A sliding print tray must always run against its left guide. This part sits in the right guide and pushes the tray over.

- Datum: the back wall of a trough in the right guide.
- Trough: 62.6 mm long and 1.2 mm high. From 3.3 mm off the back wall its mouth narrows to 36 mm. The guide's inner face is at 5.3 mm.
- Tray: a smooth ABS edge 2 mm thick, 6.1 mm from the back wall. It comes up to 0.34 mm nearer when warm.
- Force on the tray: 3 to 4.5 N over that range.
- Motion: the tray slides 170 mm along the trough, both ways, without catching.
- It must stay in the trough by itself once the guide is screwed down.
- Surroundings: 10 to 45 °C, ink mist.
- 3,000 a year.

A bow of round wire fits a trough only 1.2 mm high and needs no fixing. I use 1 mm stainless spring wire, bent on a wire bender.

The two ends bear on the back wall 62 mm apart, behind the narrower mouth, which keeps the bow in. Two straight legs meet in a bend of 6 mm radius, and only that smooth bend touches the tray, so the edge slides over it in both directions.

The wire is bent 2 mm further than it sits. As a beam on two supports it then gives 48 x 180,000 x 0.049 x 2 / 62³ = 3.6 N. When the tray comes 0.34 mm nearer, the force rises to 4.2 N, still within the range. The stress in the middle is then 4.2 x 62 / 4 / 0.098 = 660 MPa, which hard-drawn spring wire takes easily.

The model, in CadQuery:

```python
"""Tray spring, drawn as it sits, 6.1 from the back wall to the tray. Bent 2 further, to 8.1 over all, it holds the tray on the left guide with 3.6 N.

The trough's back wall is at x = 72, and the tray lies toward -x; z = 110 is the sheet that closes the trough from below."""

import math
import cadquery as cq

BED_Z = 110
WING_HALF = 66.7
WING_PLAY = 0.8
TRAY_SPRING_Y = 108
TRAY_SPRING_HALF = 31
TRAY_SPRING_BACK = 72
TRAY_SPRING_D = 1
TRAY_SPRING_R = 6


def tray_spring_path():
    """The centre line of a bow whose ends bear on the trough's back, and whose middle bears on the tray's edge, here called its wing."""
    r, z = TRAY_SPRING_D / 2, BED_Z + TRAY_SPRING_D / 2
    back, nose = TRAY_SPRING_BACK - r, WING_HALF - WING_PLAY + r
    apex = nose - TRAY_SPRING_R * (math.hypot(1, (back - nose) / TRAY_SPRING_HALF) - 1)
    # the bend starts and ends where the arc touches the straight legs
    angle = math.atan2(back - apex, TRAY_SPRING_HALF)
    leg = TRAY_SPRING_R * math.tan(angle)
    bend_x, bend_y = apex + leg * math.sin(angle), leg * math.cos(angle)
    middle = apex + TRAY_SPRING_R * (1 / math.cos(angle) - 1)
    return (
        cq.Workplane("XY", origin=(0, TRAY_SPRING_Y, z))
        .moveTo(back, -TRAY_SPRING_HALF)
        .lineTo(bend_x, -bend_y)
        .threePointArc((middle, 0), (bend_x, bend_y))
        .lineTo(back, TRAY_SPRING_HALF)
        .wire()
        .val()
    )


path = tray_spring_path()
start = cq.Plane(origin=path.startPoint(), xDir=(0, 0, 1), normal=path.tangentAt(0))
spring = cq.Workplane(start).circle(TRAY_SPRING_D / 2).sweep(path)

result = spring
```
